Needed: the link that makes a robot's eyes look up and down, five a year.
- It joins a servo horn to a lever on the eyes' carrier. Both are 16 mm long and stay parallel.
- Pin centres: 64.3 mm apart.
- Pins: brass, 3.95 mm across, with a 6 mm shoulder on one side and a clip on the other, 3.3 mm apart.
- The link slides on over the pins' tips, shoulder side first.
- Play at each pin: about 0.05 mm, as slack shows in the gaze.
- Force: 7.3 N, push or pull, with the servo stalled.
- Indoors; visitors look into the mechanism.

The fit at the pins matters more here than strength. The link is laser-cut from 3 mm clear acrylic, which leaves 0.3 mm between shoulder and clip if the sheet is true to size. Cast sheet sold as 3 mm can measure up to 3.7 mm, and above 3.3 mm the clip no longer goes on, so the sheet is measured before it is cut, and none over 3.2 mm is used. A laser-cut hole is not round or exact enough for 0.05 mm of play, so both eyes are drilled and reamed to 4 mm in a jig, which also sets their 64.3 mm distance. The two fits together let the eyes lag by 0.1 / 16, or 0.4°.

A straight bar 6 mm wide is ample: it buckles at about π² × 3,000 × 13.5 / 64.3² = 97 N, against 7.3 N. The ends widen to 9 mm, which leaves 2.5 mm of wall round each bore.

Both bores have a 0.3 mm chamfer on the shoulder side, the side that meets the pins first.

The part in build123d (millimetres):

```python
"""Pitch pushrod."""

import math
from build123d import *

THIN = 3
GAP = 0.3
PITCH_SERVO = (6, -64)
LINK_BORE = 4
LINK_EYE = 9
ROD_W = 6
CUT = Mode.SUBTRACT


def mouths(part, d):
    """The round edges of that diameter."""
    return part.edges().filter_by(GeomType.CIRCLE).filter_by(lambda edge: abs(2 * edge.radius - d) < 0.001)


centres = math.hypot(*PITCH_SERVO)

with BuildPart() as part:
    with BuildSketch():
        Rectangle(centres, ROD_W, align=(Align.MIN, Align.CENTER))
        with Locations((0, 0), (centres, 0)):
            Circle(LINK_EYE / 2)
            Circle(LINK_BORE / 2, mode=CUT)
    extrude(amount=THIN)
    chamfer(mouths(part, LINK_BORE).group_by(Axis.Z)[-1], GAP)

result = part.part
```
